An outdoor control cabinet on a farm robot needs its front closed against rain and dust, and opened by hand for service. Seen from outside, with the cabinet's centre as datum:

- The cabinet's front is 400 mm wide and 450 mm high. Its flat steel rim surrounds an opening of 350 × 400 mm.
- A soft hollow seal, 14 mm wide and 16 mm high when free, runs round the opening. It should be squeezed to 12 mm, and then pushes back with 0.04 N per mm of length.
- Two steel weld-on hinges sit on the right, 150 mm above and below the centre. Their axis is 12 mm outside the cabinet's edge and 1.5 mm in front of the rim. They swing 120°.
- A quarter-turn lock sits 136 mm left of the centre. Its body needs a round hole of 22.5 mm with flats 20.1 mm apart, upright.
- An earth lead has to be connected to it.
- 150 a year.

The seal is about 1,580 mm long, so it pushes back with roughly 63 N in all. One lock and two hinges hold that easily, as long as the panel stays flat between them.

The panel is 1.5 mm DC01 sheet, 400 × 450 mm to match the cabinet. All four sides are bent back to a depth of 12 mm. The bent sides stiffen it and shield the seal from driven rain. With the seal at 12 mm, their edges stand 1.5 mm off the rim, so the door bears on the seal and not on metal.

The lock's hole is cut with its two flats, which keep the body from turning with the key.

Steel takes the weld-on hinges and an earth stud directly. The blank is laser-cut, bent and deburred, and coated once these are welded on, with the stud's thread and contact face masked so that the earth lead meets bare metal.

The part in CadQuery (millimetres):

```python
"""Door. Its outside lies on y = 0 and z points down, so that +x, with the lock, is on the left seen from outside."""

import cadquery as cq

SHEET_T = 1.5
CABINET_W = 400
CABINET_H = 450
LOCK_X = 136


def block(xs, ys, zs):
    size = [abs(b - a) for a, b in (xs, ys, zs)]
    return cq.Workplane("XY").box(*size, centered=False).translate((min(xs), min(ys), min(zs)))


def both(size):
    return -size / 2, size / 2


def folded(width, depth, length, t):
    """A sheet on y = 0, length along z, with its two long sides bent toward +y; the inside radius is one thickness."""
    outside = block(both(width), (0, depth), both(length)).edges("|Z and <Y").fillet(2 * t)
    inside = block(both(width - 2 * t), (t, depth), both(length)).edges("|Z and <Y").fillet(t)
    return outside.cut(inside)


def pan(width, height, depth):
    """A sheet on y = 0 with four sides bent toward +y."""
    t, relief = SHEET_T, 2 * SHEET_T + 0.5
    part = folded(width, depth, height - 2 * relief, t).union(
        folded(height, depth, width - 2 * relief, t).rotate((0, 0, 0), (0, 1, 0), 90)
    )
    for way in (-1, 1):
        part = part.union(
            block((way * width / 2, way * (width / 2 - t)), (relief, depth), both(height - 2 * t - 0.6))
        ).union(
            block(both(width - 2 * t - 0.6), (relief, depth), (way * height / 2, way * (height / 2 - t)))
        )
    return part


# a quarter-turn lock's cut-out, 22.5 with flats of 20.1
lock = cq.Workplane("XZ", origin=(LOCK_X, 0, 0))
cutout = lock.circle(22.5 / 2).extrude(-SHEET_T).intersect(
    cq.Workplane("XZ", origin=(LOCK_X, 0, 0)).rect(20.1, 30).extrude(-SHEET_T)
)

result = pan(CABINET_W, CABINET_H, 12).cut(cutout)
```
